Each wheel of a small aircraft runs on two sealed ball bearings, 12 × 28 × 8 mm. They sit in a straight 28 mm bore with no shoulder between them, and measure 40 mm over their outer faces. The axle is 12 mm in diameter.

A nut at the axle's end clamps both inner rings against a shoulder, with up to 5 kN. Something has to carry that force from one inner ring to the other, so that the balls don't. It must not touch the outer rings or the seals, and the inner rings' faces are 17 mm across.

The wheels turn at walking pace, outdoors in dry weather. Quantity: 24 a year.

A plain sleeve on the axle does this. Its length is what is left between the bearings: 40 - 2 × 8 = 24 mm. Since the bore has no shoulder, this length alone sets their spacing, and both ends must be faced square.

The bore is 12.2 mm, so it slides over the 12 mm axle. The outside is 16 mm, 1 mm less than the inner rings' faces, which keeps it off the seals.

The wall has 84 mm² and sees 60 MPa at 5 kN. Chamfers of 0.5 mm on every edge reduce the end faces to about 40 mm², or 125 MPa. Aluminium 6061-T6 carries that, so steel would only add weight. The sleeve is turned from bar, drilled, parted off and faced.

The model, in CadQuery:

```python
"""Wheel spacer."""

import cadquery as cq

LEAD_IN = 0.5  # chamfer on every edge
WHEEL_BEARING, WHEEL_SEAT, AXLE_BODY = (12, 28, 8), 40, 16  # 6001

result = (
    cq.Workplane("XY")
    .circle(AXLE_BODY / 2)
    .circle((WHEEL_BEARING[0] + 0.2) / 2)
    .extrude(WHEEL_SEAT - 2 * WHEEL_BEARING[2])
    .faces("<Z or >Z")
    .edges()
    .chamfer(LEAD_IN)
)
```
